To reach the camera and face electronics of our reception robot, a technician takes off the back of its head. That cover is yours. Positions are from the head's centre.

It continues the front half: a ball of 123 mm radius, 3 mm thick, joined on the middle plane. Below, it closes round a 97.7 mm neck hub that spans 118 to 128 mm down, with M3 threads 124 mm down and 55 degrees back from each side.

Three more M3 threads wait under the skin. Two are at the sides, 3.3 degrees below level and 7.5 mm behind the joint, and get covered by 84 mm ear caps. One is at the crown, 12.9 mm behind the joint, in plain sight.

When the face is pushed with 100 N, each rear neck screw takes 110 N. It must match the white front half. 100 a year.

Five screws and no bonding keep the cover removable. It is a plain half ball that runs down into a neck, so one simple mould and 6 mm ABS sheet make it by vacuum forming. A half ball has twice the area of its opening, so the sheet thins to about half, which leaves the 3 mm wall on average.

The neck is 98 mm inside and slips over the hub with 0.15 mm a side. Four holes are 3.4 mm: two at the neck and two under the ear caps. The crown hole is countersunk to 6.72 mm so that its screw lies flush where people can see it. The cone takes 1.7 mm of the 3 mm wall.

At the neck, 110 N on an M3 screw bears on 3 × 3 mm of wall: 12 MPa, well within ABS. There are no other openings, which leaves the back smooth for paint.

The part in CadQuery (millimetres):

```python
"""Head back."""

import math
import cadquery as cq

SEAM = 0.16  # where one trimmed rim lies on another
HEAD_R, HEAD_Z, HEAD_WALL = 123, 1136, 3
NECK_R, NECK_Z, NECK_H = 52, 1007.5, 8.5
NECK_SCREW_Z = 1012
NECK_SCREW_BACK = 55
NECK_SCREW_ANGLES = (NECK_SCREW_BACK, 180 - NECK_SCREW_BACK)
EAR_DROOP = 3.3
HEAD_LUG_ANGLES = (-EAR_DROOP, 180 + EAR_DROOP, 90)
HEAD_LUG_BACK = (3.5, 3.5, 6)
SINK_D = 6.72  # ISO 10642 M3


def polar(r, angle):
    return r * math.cos(math.radians(angle)), r * math.sin(math.radians(angle))


def head_body(inset):
    """The ball with the cone that leads it into the neck."""
    r, neck, foot, knee = HEAD_R - inset, NECK_R - inset, NECK_Z - HEAD_Z - 8 * inset, NECK_Z + NECK_H - HEAD_Z + inset * 0.4
    touch = math.degrees(math.atan2(knee, neck) + math.acos(r / math.hypot(neck, knee)))
    touch = max(touch, -45)
    return (
        cq.Workplane("YZ")
        .moveTo(0, r)
        .lineTo(0, foot)
        .lineTo(neck, foot)
        .lineTo(neck, knee)
        .lineTo(*polar(r, touch))
        .threePointArc((r, 0), (0, r))
        .close()
        .revolve(360, (0, 0), (0, 1))
    )


def neck_holes():
    return [
        cq.Location((0, 0, -HEAD_Z), (0, 0, 1), angle) * cq.Location((NECK_R, 0, NECK_SCREW_Z), (0, 1, 0), 90)
        for angle in NECK_SCREW_ANGLES
    ]


def head_screw_places():
    """On the ball, just behind the parting; Z points outward and Y to the back."""
    return [
        cq.Location((0, 0, 0), (0, 1, 0), 90 - angle)
        * cq.Location((0, 0, 0), (1, 0, 0), -back)
        * cq.Location((0, 0, HEAD_R))
        for angle, back in zip(HEAD_LUG_ANGLES, HEAD_LUG_BACK)
    ]


def head_shell():
    back = (
        cq.Workplane("XY", origin=(0, SEAM / 2, 0))
        .box(3 * HEAD_R, 3 * HEAD_R, 3 * HEAD_R, centered=(True, False, True))
    )
    return head_body(0).cut(head_body(HEAD_WALL)).intersect(back)


places = head_screw_places()
part = head_shell()
for place in places[:2] + neck_holes():
    part = part.copyWorkplane(cq.Workplane(cq.Plane(place))).hole(3.4, 5)
part = part.copyWorkplane(cq.Workplane(cq.Plane(places[2]))).cskHole(3.4, SINK_D, 90, 5)

result = part
```
